Please design the shaft that carries the wrist-tilt drive through the forearm, from the motor to the wrist. It is the innermost of three, and turns inside a tube of 23 mm bore.

All positions are from the mouth of the motor coupling, forward.
- The coupling has a hexagonal socket, 17 mm across flats and 26 mm deep. This joint may be permanent.
- The wrist's input shaft points back at the motor. It ends in a hardened hexagon, 9.98 mm across flats, from 830 to 861 mm. Ahead of that it is round, 12 mm across.
- The forearm is aluminium, so the front end shifts by up to 0.5 mm as it warms.

The shaft runs at up to 2,950 rpm and carries 19 N m at peak. It has no bearing between its ends. The wrist is pushed on blind, so the front joint must find itself. We need 1,000 a year.

Whirling decides this shaft, not torque. Over about 0.87 m with hinged ends, a 20 × 10 mm steel tube whirls at 283/0.87² = 374 rad/s, or 3,570 rpm, against 2,950. A solid 20 mm bar would come down to about 3,190. More than 20 mm outside would crowd the 23 mm bore. At 19 N m the weakest section, the rear hexagon, sees only about 23 MPa.

It is sawn from 42CrMo4 precision tube, 884 mm long.

- **Rear end.** A hexagon 24 mm long is milled on it, 16.92 mm across flats, to be bonded into the coupling. Bonding also stiffens that end against whirling.
- **Front end.** A 10 mm hexagon is broached 31 mm deep into the tube. It slides on the wrist's hexagon, with 1 mm free at each end for the forearm's growth.
- **Mouth.** A countersink of 15 mm catches the input shaft when the wrist goes on. It centres the hexagon but does not turn it, so the joint finds its centre by itself but not its angle, and misses that need. While the wrist is pushed on lightly, the motor must turn the shaft slowly, with its brake released, until the hexagon enters. That takes up to 60° one way, as nobody sees which way is nearer.

The model, in build123d:

```python
"""A5 drive shaft."""

import math
from collections import namedtuple
from dataclasses import dataclass
from build123d import *

PLAY = 0.04  # comes off each flat of the rear hexagon
PITCH = {3: 0.5, 4: 0.7, 5: 0.8, 6: 1, 8: 1.25, 10: 1.5, 12: 1.75, 16: 2, 20: 2.5, 27: 2, 78: 1.5}
FINE = 1.5  # pitch of fine threads; this shaft has none
Quill = namedtuple("Quill", "d bore flats end rear front")
A5_QUILL = Quill(20, 10, 17, 24, -170, 690)
HEXAGON_LEAD = 1.2


def up(z, x=0, y=0):
    return Plane((x, y, z), (1, 0, 0), (0, 0, 1))


def down(z, x=0, y=0):
    return Plane((x, y, z), (1, 0, 0), (0, 0, -1))


def polar(r, angle):
    return r * math.cos(math.radians(angle)), r * math.sin(math.radians(angle))


def corners(width, height, *radius, x=0, y=0):
    return [(x + u * width / 2, y + v * height / 2, *radius) for u, v in ((-1, -1), (1, -1), (1, 1), (-1, 1))]


CENTRE = ((0, 0),)


def blends(points):
    """Start, middle and end of the arc at each corner (x, y, radius); a corner (x, y) is one point."""
    out = []
    for a, b, c in zip(points[-1:] + points[:-1], points, points[1:] + points[:1]):
        p = Vector(b[:2])
        if len(b) < 3:
            out.append((p,))
            continue
        u, v = (Vector(a[:2]) - p).normalized(), (Vector(c[:2]) - p).normalized()
        half = math.acos(u.dot(v)) / 2
        leg = b[2] / math.tan(half)
        out.append((p + u * leg, p + (u + v).normalized() * (b[2] / math.sin(half) - b[2]), p + v * leg))
    return out


def outline(points):
    arcs, edges = blends(points), []
    for arc, following in zip(arcs, arcs[1:] + arcs[:1]):
        if len(arc) == 3:
            edges.append(Edge.make_three_point_arc(*arc))
        if (arc[-1] - following[0]).length > 1e-5:
            edges.append(Edge.make_line(arc[-1], following[0]))
    return Wire(edges)


CUT = Mode.SUBTRACT


def revolved(plane, points):
    """The solid of a half section (radius, height[, corner radius]) about the plane's normal."""
    return Solid.revolve(Plane.XZ * Face(outline(points)), 360, Axis.Z).moved(plane.location)


def boss(plane, d, height, mode=Mode.ADD, spots=CENTRE):
    with BuildSketch(plane) as sketch:
        with Locations(*spots):
            Circle(d / 2)
    extrude(sketch.sketch, amount=height, mode=mode)


@dataclass
class Holes:
    """Drilled down from a plane. The depth is that of the full diameter, or of the thread."""
    plane: Plane
    spots: list
    d: float
    depth: float
    tapped: bool = False
    through: bool = False
    reamed: bool = False
    fine: bool = False
    rise: float = 0
    countersink: float = 0

    @property
    def pitch(self):
        return FINE if self.fine else PITCH[self.d]

    @property
    def drill(self):
        return round(self.d - self.pitch + 0.001, 1) if self.tapped else self.d - (0.2 if self.d < 13 else 0.5) * self.reamed

    @property
    def drilled(self):
        return self.depth + (0 if self.through else 3 * self.pitch if self.tapped else 2 * self.reamed)

    def solids(self):
        r, core = self.d / 2, self.drill / 2
        section = [(0, self.rise), (r, self.rise), (r, -self.depth)]
        if self.countersink:
            section[1:2] = (self.countersink / 2, 0), (r, r - self.countersink / 2)
        if self.drilled > self.depth:
            section += [(core, -self.depth), (core, -self.drilled)]
        section.append((0, -self.drilled - (0 if self.through else core / math.tan(math.radians(59)))))
        return [revolved(Plane(self.plane.location * Pos(*spot)), section) for spot in self.spots]


@dataclass
class Broach:
    """A keyway toward +x, or a hexagon if it has no reach, along z."""
    z0: float
    z1: float
    width: float
    reach: float = 0

    def solids(self):
        points = corners(self.reach, self.width, x=self.reach / 2) if self.reach else hexagon(self.width)
        return [Solid.extrude(up(self.z0) * Face(outline(points)), (0, 0, self.z1 - self.z0))]


def machine(*features):
    if features:
        add([solid for feature in features for solid in feature.solids()], mode=CUT)


def hexagon(flats):
    return [polar(flats / math.sqrt(3), 60 * k) for k in range(6)]


CORE_FLATS = 10
CORE_END = 31
A5_QUILL_LENGTH = A5_QUILL.front - A5_QUILL.rear
A5_QUILL_SOCKET = [Holes(up(A5_QUILL_LENGTH), CENTRE, CORE_FLATS + 0.2, CORE_END + 5, countersink=15), Broach(A5_QUILL_LENGTH - CORE_END, A5_QUILL_LENGTH, CORE_FLATS)]


def hexagon_end(flats, tip, length, play=PLAY):
    """Flats down from the plane of a shaft's tip, each with a lead-in."""
    size = flats - 2 * play
    sections = [tip.offset(z) * outline(hexagon(across)) for z, across in ((-length, size), (-HEXAGON_LEAD, size), (0, size - 2 * HEXAGON_LEAD))]
    add(Solid.make_cylinder(flats, length, tip.offset(-length)) - Solid.make_loft(sections, ruled=True), mode=CUT)


with BuildPart() as shaft:
    boss(up(-A5_QUILL.end), A5_QUILL.d, A5_QUILL_LENGTH + A5_QUILL.end)
    boss(up(-A5_QUILL.end), A5_QUILL.bore, A5_QUILL_LENGTH + A5_QUILL.end, CUT)
    hexagon_end(A5_QUILL.flats, down(-A5_QUILL.end), A5_QUILL.end)
    machine(*A5_QUILL_SOCKET)

result = shaft.part
```
